- Covers the upright motor on a robot's wrist and leads the cables in and out, in a dusty hall.
- Datum: the wrist ring's top face, z = 0, on the motor's axis; +x toward the forearm.
- The ring is 234 mm outside, with a 200 mm recess. Its top has four M6 threads, 18 mm deep, on a radius of 108.5 mm, at 90 and 110 degrees to either side of +x.
- The motor fills a 165 mm circle and reaches z = 115; its plugs reach 119, and their leads need a 40 mm bend radius.
- Conduit fittings, M40 x 1.5: one upright at (-116, 0, 220), one facing +y at (58, 128, 36). A 28 mm plug beside a 9 mm lead must pass each. The conduits loop freely and tug as the wrist moves.
- At its lowest the forearm's edge passes x = 131 at z = 99 and x = 56 at z = 231.
- A lever's inner face stands at y = 118, for x below 33 at z = 0 and below 18 at z = 36.
- The gearbox's 6 mm breather tube must end inside, sheltered.
- 150 a year.

The conduits tug at their fittings, so the threads should be in metal, and the shape must dodge forearm and lever. A sand casting in A356 with walls of 4 to 5 mm does both at modest tooling cost for 150 a year. It is painted black.

- Beside the lever the wall stays within 116 mm of the middle, at least 2 mm clear. The back leans forward as it rises and clears the forearm by about 15 mm.
- The front bulges to x = -170 and carries the upper conduit's boss, with room for the leads to bend over the motor.
- Both bosses are 56 mm across with 12 mm of thread. The 38.5 mm core passes plug and lead, 37 mm together.
- A 194 mm spigot, 20 mm deep, guides the cover into the recess, with 2 to 3 mm of room all round.
- Two side pockets lead down to four M6 screws through 10 mm of metal.
- The breather's hole is under the bulge, where dust can't settle into it.

The part in FreeCAD (millimetres):

```python
"""Wrist cover."""

import math
import FreeCAD as App
import Part
from FreeCAD import Vector


def polar(radius, angle, about=(0, 0)):
    return (about[0] + radius * math.cos(math.radians(angle)), about[1] + radius * math.sin(math.radians(angle)))


def up(z, at=(0, 0)):
    return Vector(at[0], at[1], z), Vector(0, 0, 1)


def far(y, at=(0, 0)):
    return Vector(at[0], y, at[1]), Vector(0, 1, 0)


CLEAR = {3: 3.4, 4: 4.5, 5: 5.5, 6: 6.6, 8: 9, 10: 11, 12: 13.5, 16: 17.5, 20: 22}
DRAFT = 1.5
TAPER = math.tan(math.radians(DRAFT))
PRINT = 40  # how far a core reaches out into the sand
CONDUIT_THREAD = 40
CONDUIT_THREAD_LONG = 12
GREASE_TUBE = 6
COVER_ROWS = [(0, -117, 117, 115, 0), (38, -118, 119, 115, 0), (76, -126, 116, 112, 0), (113, -150, 105, 104, 0), (148, -170, 84, 92, 10), (181, -153, 53, 74, 40), (206, -124, 12, 50, 60),
              (220, -86, -34, 18, 80)]  # z, x from and to, half width, the wall's lean
COVER_WALL, COVER_FOOT, COVER_SPIGOT, COVER_SPIGOT_LONG = 5, 5, 194, 20
COVER_WAYS, COVER_BOSS, COVER_CHAMBER = [up(220, (-116, 0)), far(128, (58, 36))], 56, 46  # the conduits' bosses: out at the top, and in at the far side
COVER_POCKET, COVER_LUG = (-50, 12, 95), 10  # a pocket on each side leads down to two screws: x from and to, y of its back
COVER_SCREWS = [polar(108.5, way * angle) for way in (-1, 1) for angle in (90, 110)]
BREATHER_WAY = (Vector(-146.5, 0, 97), Vector(-1, 0, -1.7).normalize())  # the gearbox's breather tube comes in here, under the bulge, and ends inside
COVER_HOLES = [*[(up(COVER_LUG, spot), CLEAR[6], COVER_LUG) for spot in COVER_SCREWS],
               *[(face, CONDUIT_THREAD, CONDUIT_THREAD_LONG) for face in COVER_WAYS],
               (BREATHER_WAY, GREASE_TUBE + 0.5, 14)]  # face, diameter, depth


def rod(d, start, end, at=up(0)):
    origin, way = at
    return Part.makeCylinder(d / 2, end - start, origin + way * start, way)


def boss(d, root, top, at=up(0)):
    """A cast boss that is d across at its top, and grows by the draft toward its root."""
    origin, way = at
    return Part.makeCone(d / 2 + TAPER * (top - root), d / 2, top - root, origin + way * root, way)


def helmet(wall):
    wires = []
    for z, x0, x1, half, lean in COVER_ROWS:
        inset, drop = polar(wall, lean)
        ellipse = Part.Ellipse(Vector((x0 + x1) / 2, 0, z - drop), (x1 - x0) / 2 - inset, half - inset)
        wires.append(Part.Wire(ellipse.toShape()))
    return Part.makeLoft(wires, True, False, False, 8)


def cover_pockets(wall=0):
    """The pockets over the cover's screws; with wall, the metal round them."""
    start, end, back = COVER_POCKET
    long, wide = end - start + 2 * wall, PRINT + 20 + 2 * wall
    low, high = COVER_LUG - 2 * wall, 150 + wall
    pockets = []
    for way in (-1, 1):
        middle = way * (back + PRINT / 2 + 10)
        pocket = Part.makeBox(long, wide, high - low, Vector(start - wall, middle - wide / 2, low))
        pocket = pocket.makeFillet(6 + wall, [e for e in pocket.Edges if e.BoundBox.ZLength > 100])
        pocket = pocket.makeFillet(2, [e for e in pocket.Edges if e.CenterOfMass.z < low + 1])
        pockets.append(pocket)
    return pockets


def wrist_cover_body():
    spigot = rod(COVER_SPIGOT, -COVER_SPIGOT_LONG, 0)
    bosses = [boss(COVER_BOSS, -deep, 0, face) for face, deep in zip(COVER_WAYS, (44, 58))]
    return helmet(0).fuse(spigot).removeSplitter().multiFuse(bosses).removeSplitter()


def wrist_cover_core():
    """The room for the motor, with the conduits' ways out and in."""
    below = Part.makeBox(400, 400, 2 * COVER_FOOT, Vector(-200, -200, -COVER_FOOT))
    core = helmet(COVER_WALL).cut(below)
    core = core.fuse(rod(COVER_SPIGOT - 2 * COVER_FOOT, -COVER_SPIGOT_LONG, COVER_FOOT)).removeSplitter()
    for pocket in cover_pockets(COVER_WALL):
        core = core.cut(pocket)
    ways = []
    for face in COVER_WAYS:
        ways.append(rod(COVER_CHAMBER, -60, -CONDUIT_THREAD_LONG, face))
        ways.append(rod(CONDUIT_THREAD - 8, -CONDUIT_THREAD_LONG, 20, face))
    return core.multiFuse(ways).removeSplitter()


cover = wrist_cover_body()
for tool in [wrist_cover_core(), *cover_pockets()]:
    cover = cover.cut(tool)
for face, d, depth in COVER_HOLES:
    cover = cover.cut(rod(d, -depth, 2, face))

result = cover.removeSplitter()
Part.show(result)
```
